A small 24 V motor driver needs a removable housing, 500 a year. Its parts sit on a back plate 27 mm wide and 1 mm thick; x runs along it from the middle, y across, z outward from its back. The plate's tabs take M4 screws at x ±85.25, with 8 mm heads. Two tongues, 16 mm wide at x 0, z 6 to 7, point outward to y ±15.6. The board is 155 mm long, and its face at y 6.4 carries parts toward −y that must be reached at z 68. Their middle x, length and height are: lamps −73, 4.5, 13; ribbon −47, 41, 9; switch −20, 7.5, 6; serial −3, 14, 13; encoder 16, 18, 6; brake switch 30, 4, 6; motor 40, 11, 16; power 62.5, 29, 8. The electronics need air and a flame-retardant cover.

Eight openings, vents and catches in one thin shell call for injection moulding, and V0 grade ABS gives the flame resistance.

The case is a box open at the back, 162 mm long, 35 mm wide and 68 mm high. Its ends at x ±81 just clear the M4 heads. Walls are 2 mm thick with 1° of draft; a flat panel raised by 0.8 mm stiffens each side.

The two tongues catch in windows in the side walls with about 1 mm of hold. Ramps inside the rim spread the walls as the case is pushed on, so it needs no screws. Notches in the ends fit over the plate's tabs.

The openings in the face give each part 0.5 mm at its ends and 0.3 mm above and below. Each end has thirteen vent slots in a shallow recess, and one end a knock-out. Slides in the mould form the ends and the catch windows.

The part in FreeCAD (millimetres):

```python
"""Driver case."""

import FreeCAD as App
import Part
from FreeCAD import Vector
import math

SIDES = (-1, 1)
DRIVER_L, DRIVER_W, DRIVER_H, DRIVER_WALL, DRIVER_DRAFT, DRIVER_PANEL = 162, 33.4, 68, 2, 1, 0.8
CHASSIS_T = 1
VENT_Z, VENT_SIZE, SHORT_VENT = [9.5 + 4 * k for k in range(13)], (14, 1.7), 4.5
END_RECESS, KNOCK_OUT, KNOCK_OUT_Y, KNOCK_OUT_GAP = (22, 62, 0.7), (6.5, 12), -2.8, 1.4  # recess: width, height, depth
TONGUE_W = 16
TONGUE_Z = 6
TONGUE_TIP = 15.6
TONGUE_PLAY = 0.4
WALL_Y = 12
STANDOFF_L = 4
BOARD_T = 1.6
BOARD_FACE = WALL_Y - STANDOFF_L - BOARD_T
# on the driver's face: middle along the case, length, height over the board
PANEL = {"Status lamps": (-73, 4.5, 13), "Ribbon header": (-47, 41, 9), "Port switch": (-20, 7.5, 6), "Serial socket": (-3, 14, 13),
         "Encoder header": (16, 18, 6), "Brake switch": (30, 4, 6), "Motor header": (40, 11, 16), "Power header": (62.5, 29, 8)}


def about(middle, size):
    return (middle - size / 2, middle + size / 2)


def rectangle(length, width, r, z):
    """A wire around the z axis, with rounded corners."""
    x, y = length / 2 - r, width / 2 - r
    arcs = [Part.makeCircle(r, Vector(cx, cy, z), Vector(0, 0, 1), angle, angle + 90)
            for cx, cy, angle in ((x, y, 0), (-x, y, 90), (-x, -y, 180), (x, -y, 270))]
    edges = []
    for arc, following in zip(arcs, arcs[1:] + arcs[:1]):
        edges += [arc, Part.makeLine(arc.valueAt(arc.LastParameter), following.valueAt(following.FirstParameter))]
    return Part.Wire(edges)


def prism(points, direction):
    return Part.Face(Part.makePolygon(points + points[:1])).extrude(direction)


def block(x, y, z):
    return Part.makeBox(*(abs(b - a) for a, b in (x, y, z)), Vector(min(x), min(y), min(z)))


def driver_body(wall=0):
    insets = [(z, 2 * (wall + z * math.tan(math.radians(DRIVER_DRAFT)))) for z in (0, DRIVER_H - wall)]
    return Part.makeLoft([rectangle(DRIVER_L - less, DRIVER_W - less, 0.6 if wall else 1.5, z) for z, less in insets], True, True)


def driver_panels():
    """The raised panels on both sides, as one drafted block through the body."""
    x, y, height = (DRIVER_L - 8) / 2, DRIVER_W / 2 + DRIVER_PANEL, DRIVER_H - 4
    lean = height * math.tan(math.radians(DRIVER_DRAFT))
    panels = Part.makeWedge(-x, 0, -y, -y + lean, -x + lean, x, height, y, y - lean, x - lean)
    panels.rotate(Vector(0, 0, 0), Vector(1, 0, 0), 90)  # the wedge narrows along y
    return panels


def slot(length, width):
    """An upright slot in the end by the lamps."""
    r = width / 2
    h = length / 2 - r

    def point(y, z):
        return Vector(-DRIVER_L / 2, KNOCK_OUT_Y + y, VENT_Z[len(VENT_Z) // 2] + z)

    edges = [Part.LineSegment(point(r, -h), point(r, h)),
             Part.Arc(point(r, h), point(0, h + r), point(-r, h)),
             Part.LineSegment(point(-r, h), point(-r, -h)),
             Part.Arc(point(-r, -h), point(0, -h - r), point(r, -h))]
    return Part.Face(Part.Wire([e.toShape() for e in edges])).extrude(Vector(4, 0, 0))


def driver_openings():
    """A recess with vents in each end, a knock-out in the end by the lamps, and a catch window in each side."""
    width, height, depth = END_RECESS
    lean, half = height * math.tan(math.radians(DRIVER_DRAFT)), VENT_SIZE[0] / 2
    openings = []
    for side in SIDES:
        inside, floor, outside = [side * (DRIVER_L / 2 + x) for x in (-4, -depth, 2)]
        profile = [(floor, 0), (outside, 0), (outside, height), (floor - side * lean, height)]
        openings.append(prism([Vector(x, -width / 2, z) for x, z in profile], Vector(0, width, 0)))
        for z in VENT_Z:
            short = side < 0 and z in VENT_Z[4:-4]
            openings.append(block((inside, outside), (half - SHORT_VENT if short else -half, half), about(z, VENT_SIZE[1])))
        openings.append(block(about(0, TONGUE_W + 2), (side * (DRIVER_W / 2 - 3), side * (DRIVER_W / 2 + 3)),
                              (TONGUE_Z - TONGUE_PLAY, TONGUE_Z + CHASSIS_T + 1.5)))
    knock_out = slot(KNOCK_OUT[1], KNOCK_OUT[0]).cut(slot(KNOCK_OUT[1] - 2 * KNOCK_OUT_GAP, KNOCK_OUT[0] - 2 * KNOCK_OUT_GAP))
    bridges = block((-DRIVER_L / 2 - 1, -DRIVER_L / 2 + 5), about(KNOCK_OUT_Y, 2 * KNOCK_OUT[0]),
                    about(VENT_Z[len(VENT_Z) // 2], KNOCK_OUT_GAP))
    return openings + knock_out.cut(bridges).Solids


def driver_ramps():
    """Inside the rim, under each window: they lead the wall over its tongue."""
    inside = DRIVER_W / 2 - DRIVER_WALL - 0.5
    half = TONGUE_W / 2 + 1
    ramps = []
    for side in SIDES:
        profile = [(side * inside, 0), (side * (TONGUE_TIP + 0.5), 0), (side * inside, TONGUE_Z - 1)]
        ramps.append(prism([Vector(-half, y, z) for y, z in profile], Vector(2 * half, 0, 0)))
    return ramps


CHASSIS_W = 2 * (WALL_Y + CHASSIS_T) + 1

case = driver_body().fuse(driver_panels()).removeSplitter()
case = case.cut(driver_body(DRIVER_WALL))
case = case.cut(driver_ramps())
cuts = []
for end in SIDES:  # notches for the chassis' tabs
    cuts.append(block((end * (DRIVER_L / 2 - 3), end * DRIVER_L), about(0, CHASSIS_W + 0.4), (0, CHASSIS_T)))
for x, length, height in PANEL.values():
    cuts.append(block(about(x, length + 1), (BOARD_FACE + 0.3, BOARD_FACE - height - 0.3), (DRIVER_H - 3, DRIVER_H)))
case = case.cut(cuts)
case = case.cut(driver_openings())

result = case.removeSplitter()
Part.show(result)
```
